The left side arm of a pair of light reading glasses hooks over the ear, presses lightly on the head and folds inward. Its upright hinge axis, the datum, is 64.1 mm from the middle of the face, and the ear bend comes about 100 mm behind it. The arm must hold a flat metal hinge eye, 1.5 mm thick, whose shank is 2.4 mm wide, runs from the axis line outward and ends 11 mm behind it, with a shallow scallop in each side. The front's two knuckles, of 2.1 mm radius, stand round the axis above and below the eye. Its stop face lies 1.2 mm ahead of the axis and begins 2.1 mm outboard. Pulling the glasses off puts 2 N outward on the tip, which must not stay bent. The arm meets skin, creams and steam. 200,000 left-hand arms are needed each year.

Amorphous nylon 12, the plastic of spectacle frames, moulded over the eye makes arm and hinge in one shot, and the plastic fills the scallops. At least 1 mm of it covers the shank on both sides. In polycarbonate the arm would not withstand the creams: it shrinks about 0.6% on the eye, which can leave 0.006 x 2300 = 14 MPa in that thin cover for good, and oily creams crack polycarbonate held at such a stress. The nylon shrinks about as much, but it is less stiff, so about 0.006 x 1600 = 10 MPa stays in the cover, and it resists the creams. For the same spread the arm also presses about 30% less on the head than one of polycarbonate. The designer of the right arm is asked for the same plastic, so that both press alike.

A lip 1 mm thick runs forward outside the eye to 1.2 mm ahead of the axis, where it meets the stop face and ends the opening. Inside it a notch clears the knuckles by 0.3 mm.

The arm thins from nearly 5 mm at the hinge to 2.8 mm near the ear, so it flexes along its length. It bows inward until the inner face is 8.3 mm inside the axis at the bend; the two arms are then 112 mm apart and have to spread on a head. Past the bend it drops behind the ear. With 2 N at the tip, the section 63 mm back sees 2 x 71 / 5.7 = 25 MPa, and the nylon yields at about 60. Edges are rounded by 0.9 mm for the skin.

The part in CadQuery (millimetres):

```python
"""Left temple, of amorphous nylon 12 moulded over the hinge eye."""

from math import dist, radians, sqrt, tan
import cadquery as cq

DRAFT = 1
WIDTH = 135
HINGE_X = 64.1
KNUCKLE_R = 2.1
SEAM = 1.2  # the stop face and the lip end so far ahead of the hinge axis, and leave the knuckles free
PLAY = 0.3
NOTCH = KNUCKLE_R + PLAY  # of the temple, round the knuckles
EYE_R, EYE_T = 2, 1.5
TANG_W, TANG_L, TANG_R = 2.4, 11, 0.5
KEY_R, KEY_DEPTH, KEY_Y = 0.9, 0.45, (5, 8.5)  # scallops that key the tang in the temple
LIP_X = WIDTH / 2 - HINGE_X
TEMPLE_TOP = [(-2, 3.6), (13, 4.1), (28, 4.1), (43, 3.9), (63, 3.7), (83, 2.9), (98, 0.9), (111, -3.2), (123, -9.8), (134.2, -16.9)]
TEMPLE_BOTTOM = [(-2, -3.8), (13, -3), (28, -2.2), (43, -1.4), (63, -0.9), (83, -0.8), (98, -2.2), (111, -6.8), (121, -13.7), (130.4, -24.2)]
TEMPLE_PLAN = [  # y, outer face, thickness
    (-3, LIP_X, 4.9), (13, LIP_X, 4.5), (28, 3.3, 3.8), (43, 2.9, 3.1), (63, 1.3, 2.9),
    (83, -1.6, 2.8), (98, -5.5, 2.8), (111, -11, 3), (123, -18.5, 3.2), (138, -27.5, 3.2)]
TIP_R, TEMPLE_EDGE_R = 2, 0.9


def drafted(depth):
    return depth * tan(radians(DRAFT))


def beside(points, by):
    """The points of a spline, moved to its right."""
    params = [0.0]
    for p, q in zip(points, points[1:]):
        params.append(params[-1] + dist(p, q))
    curve = cq.Edge.makeSpline([cq.Vector(*p) for p in points], parameters=params)
    tangents = [curve.tangentAt(u, mode="parameter") for u in params]
    return [(x + by * t.y, y - by * t.x) for (x, y), t in zip(points, tangents)]


def side_outline(x):
    top, bottom = beside(TEMPLE_TOP, drafted(x)), beside(TEMPLE_BOTTOM, -drafted(x))
    return (
        cq.Workplane("YZ", origin=(x, 0, 0))
        .spline(top)
        .lineTo(*bottom[-1])
        .spline(bottom[::-1])
        .close()
        .val()
    )


def make_hinge_eye():
    back = NOTCH - TANG_W
    key = sqrt(KEY_R**2 - (KEY_R - KEY_DEPTH) ** 2)  # half the width of a scallop
    base = cq.Workplane(origin=(0, 0, -EYE_T / 2))
    tang = (
        base.moveTo(NOTCH, -SEAM)
        .lineTo(NOTCH, KEY_Y[0] - key)
        .threePointArc((NOTCH - KEY_DEPTH, KEY_Y[0]), (NOTCH, KEY_Y[0] + key))
        .lineTo(NOTCH, TANG_L)
        .lineTo(back, TANG_L)
        .lineTo(back, KEY_Y[1] + key)
        .threePointArc((back + KEY_DEPTH, KEY_Y[1]), (back, KEY_Y[1] - key))
        .lineTo(back, -SEAM)
        .close()
        .extrude(EYE_T)
    )
    return (
        cq.Workplane(origin=(0, 0, -EYE_T / 2))
        .circle(EYE_R)
        .extrude(EYE_T)
        .union(tang)
        .edges("|Z")
        .filter(lambda e: e.Center().y > 1 or e.Center().x > EYE_R)
        .fillet(TANG_R)
    )


def make_left_temple():
    reach = 3 * KNUCKLE_R
    # side outline, with draft
    side = (
        cq.Workplane(obj=cq.Solid.makeLoft([side_outline(x) for x in (LIP_X + 1, -32)], True))
        .edges(cq.selectors.BoxSelector((-20, 125, -30), (-5, 140, 0)))
        .fillet(TIP_R)
    )
    # bow and thickness, from above
    outer = [(x, y) for y, x, t in TEMPLE_PLAN]
    inner = [(x - t, y) for y, x, t in TEMPLE_PLAN]
    plan = (
        cq.Workplane(origin=(0, 0, -30))
        .spline(outer)
        .lineTo(*inner[-1])
        .spline(inner[::-1])
        .close()
        .extrude(60)
    )
    temple = (
        side.intersect(plan)
        .faces("%EXTRUSION")
        .edges()
        .filter(lambda e: e.Center().y > 0)
        .fillet(TEMPLE_EDGE_R)
    )
    # stop face, notch for the knuckles, and the room of the hinge eye
    stop = cq.Workplane().box(2 * reach, reach, 2 * reach).translate((0, -SEAM - reach / 2, 0))
    notch = cq.Workplane().box(reach, reach, 2 * reach).translate((NOTCH - reach / 2, NOTCH - reach / 2, 0))
    return temple.cut(stop).cut(notch).cut(make_hinge_eye())


result = make_left_temple()
```
